- Holds two seals on the end of an acetal piston for good; the piston is renewed as a whole.
- Datum: the end face of the piston's neck, 24 mm outside, with a 19 mm bore, 13.6 deep.
- On the neck, a cup seal for a 32 mm cylinder ends 0.2 mm below the datum and must not slip off.
- At the floor of the bore lies a cushion seal, 18.2 mm across and 4 thick. It must float by about 0.6 mm: on starting, air from below lifts it, passes around its rim and must get out toward the cap.
- A 12 mm spear passes through the middle.
- At the very end of travel the cap comes within 3 mm of the datum.
- The lifted seal pushes outward with up to 120 N.
- 6,000 a year.

Since the piston is never taken apart, the ring is moulded in the same acetal as the piston and welded in ultrasonically. That saves a thread or clip in a wall of 2.5 mm.

A flange, 29 mm across and 2.5 thick, overlaps the neck by 2.5 mm all round and keeps the cup seal on. It leaves 0.5 mm to the cap at the end of travel. The spigot is 9 mm long, so 4.6 mm of the bore remains for the 4 mm cushion seal.

The lifted seal would close a plain spigot. So its last 2.4 mm is stepped down to 16.8 mm, which leaves a channel around it for the air that comes past the seal's rim. Six vents, 2 mm wide and 1.8 high, lead from there to the middle, about 20 mm² in all. The 14 mm bore leaves 1 mm a side around the spear.

The mould parts under the flange, and the gate is at its rim, away from the weld.

The model, in build123d:

```python
"""Nose ring. Its spigot is welded into the neck of the piston end."""

from math import radians, tan
from build123d import *

POCKET_DRAFT = 3
PLASTIC_DRAFT = 1
FIN_DRAFT = 0.5
CHAMBER_D = 19
NOSE_D, NOSE_T, NOSE_L, NOSE_BORE, NOSE_EDGE = 29, 2.5, 9, 14, 0.6
NOSE_TIP_D, NOSE_TIP_L, NOSE_VENTS, NOSE_VENT_W, NOSE_VENT_H = 16.8, 2.4, 6, 2, 1.8  # vents for the air that lifts the cushion seal on starting


def upward(face):
    return face if face.normal_at().Z > 0 else -face


def outline(corners):
    """A face from corners (x, y) or (x, y, radius)."""
    with BuildSketch(mode=Mode.PRIVATE) as sketch:
        with BuildLine():
            Polyline(*[c[:2] for c in corners], close=True)
        make_face()
        for x, y, r in (c for c in corners if len(c) > 2):
            fillet(sketch.vertices().sort_by_distance((x, y, 0))[0], r)
    return upward(sketch.sketch.face())


def turned(profile):
    """A body of revolution about Z from corners (radius, z)."""
    with BuildPart(mode=Mode.PRIVATE) as body:
        revolve(Plane.XZ * outline(profile), Axis.Z)
    return body.part


def drafted(face, z, height, angle, edge=0.0):
    """A body that rises from the outline at z (or hangs, if height is negative) and narrows by the draft angle; edge rounds its far end."""
    way = (0, 0, 1 if height > 0 else -1)
    with BuildPart(mode=Mode.PRIVATE) as body:
        extrude(Pos(0, 0, z) * face, abs(height), dir=way)
        draft([f for f in body.faces() if abs(f.normal_at().Z) < 0.5], Plane((0, 0, z), z_dir=way), angle)
        if edge:
            fillet(body.faces().sort_by(Axis((0, 0, 0), way))[-1].edges(), edge)
    return body.part


def grid(across, along, centre=(0, 0)):
    return [(centre[0] + i * across / 2, centre[1] + j * along / 2) for i, j in ((-1, -1), (1, -1), (1, 1), (-1, 1))]


slope, inside, r, tip, start = tan(radians(FIN_DRAFT)), NOSE_BORE / 2, CHAMBER_D / 2, NOSE_TIP_D / 2, NOSE_TIP_L - NOSE_L
taper = tan(radians(PLASTIC_DRAFT))
vent = outline(grid(2 * (tip - inside), NOSE_VENT_W))
with BuildPart() as ring:  # drawn as welded, without the step of 0.3 that the shear joint melts
    add(turned([(inside + NOSE_L * taper, -NOSE_L), (tip - NOSE_TIP_L * taper, -NOSE_L), (tip, start), (r + start * slope - NOSE_EDGE, start), (r + (start + NOSE_EDGE) * slope, start + NOSE_EDGE), (r, 0),
                (NOSE_D / 2, 0), (NOSE_D / 2, NOSE_T - NOSE_EDGE), (NOSE_D / 2 - NOSE_EDGE, NOSE_T), (inside + NOSE_EDGE, NOSE_T), (inside, NOSE_T - NOSE_EDGE), (inside, 0)]))
    cutter = drafted(vent, -NOSE_L, NOSE_VENT_H, POCKET_DRAFT)
    with PolarLocations((inside + tip) / 2, NOSE_VENTS):
        add(cutter, mode=Mode.SUBTRACT)

result = ring.part
```
